This roller drives a conveyor belt 270 mm wide under a parts hopper. Each machine has two, so 60 a year are needed.

All positions are from the belt's middle. Two ball bearings, 12 mm bore, have their inner rings at 147 to 155 mm on either side; the rings are 17.1 mm across. On one side a gearmotor rides on the shaft: its hollow hub has a 12 mm bore, runs from 161 to 217 mm, and is locked by a 4 mm cross pin at 210. The motor turns at 43 rpm, and the belt should run at about 90 mm/s. Torque is 4 N m, with peaks of 8.

The belt pulls with about 350 N in each of its two runs. It has no edge guides and must keep to the middle by itself. Dry or lightly oiled steel parts, indoors.

Belt speed sets the diameter: 90 × 60 / (43 × π) = 40 mm. The roller and its shaft are one piece, turned from 6061-T6 bar, so no joint between them has to carry the torque.

The face is 280 mm long, 5 mm past the belt at each side. It is 40 mm over the middle 120 mm and tapers to 39 at the ends; this crown keeps the belt centred.

Next to each bearing the shaft is 16 mm, which stays inside the 17.1 mm inner ring. The seats are 12.005 mm for a firm fit. Beyond the bearing the shaft drops to 11.97, so the gearmotor slides on. The reamed pin hole is the weakest section in torsion: 8,000 N mm / 243 mm³ = 33 MPa at the peak, far below the alloy's shear yield of about 140.

CAD program (OpenSCAD, mm):

```openscad
// Drive roller.

$fn = 96;

BEARING_BORE = 12;  // 6001
SHAFT_FIT = 0.005;
HOPPER_HALF = 160;
HOPPER_T = 2;
HOPPER_IN = HOPPER_HALF - HOPPER_T;
ROLLER_D = 40;
BELT_W = 270;
BLOCK_T = 12;
BLOCK_IN = HOPPER_IN - BLOCK_T;
GEARBOX_T = 45;
HUB_PIN_Z = 50;

stub = HOPPER_HALF + GEARBOX_T + 12;
stub_d = 11.97;
pin_d = 3.98;

face = BELT_W / 2 + 5;
seat = BLOCK_IN + 1;
far = BLOCK_IN + 9.5;
journal = BEARING_BORE + SHAFT_FIT;

// (diameter, z) points
half = [[ROLLER_D, 60], [ROLLER_D - 1, face], [16, face], [16, seat], [journal, seat]];  // crowned
plain_end = [[journal, far - 0.5], [11, far], [0, far]];
stub_end = [[journal, far - 0.5], [stub_d, far + 1], [stub_d, stub - 0.5], [11, stub], [0, stub]];

// Revolves (diameter, z) points about z.
module turned(profile) {
    rotate_extrude()
        polygon([for (p = profile) [p[0] / 2, p[1]]]);
}

function flipped(points) =
    [for (i = [len(points) - 1 : -1 : 0]) [points[i][0], -points[i][1]]];

difference() {
    turned(concat(flipped(concat(half, plain_end)), half, stub_end));

    translate([0, 0, HOPPER_HALF + HUB_PIN_Z])
        rotate([0, 90, 0])
            cylinder(d = pin_d, h = stub_d + 2, center = true);
}
```
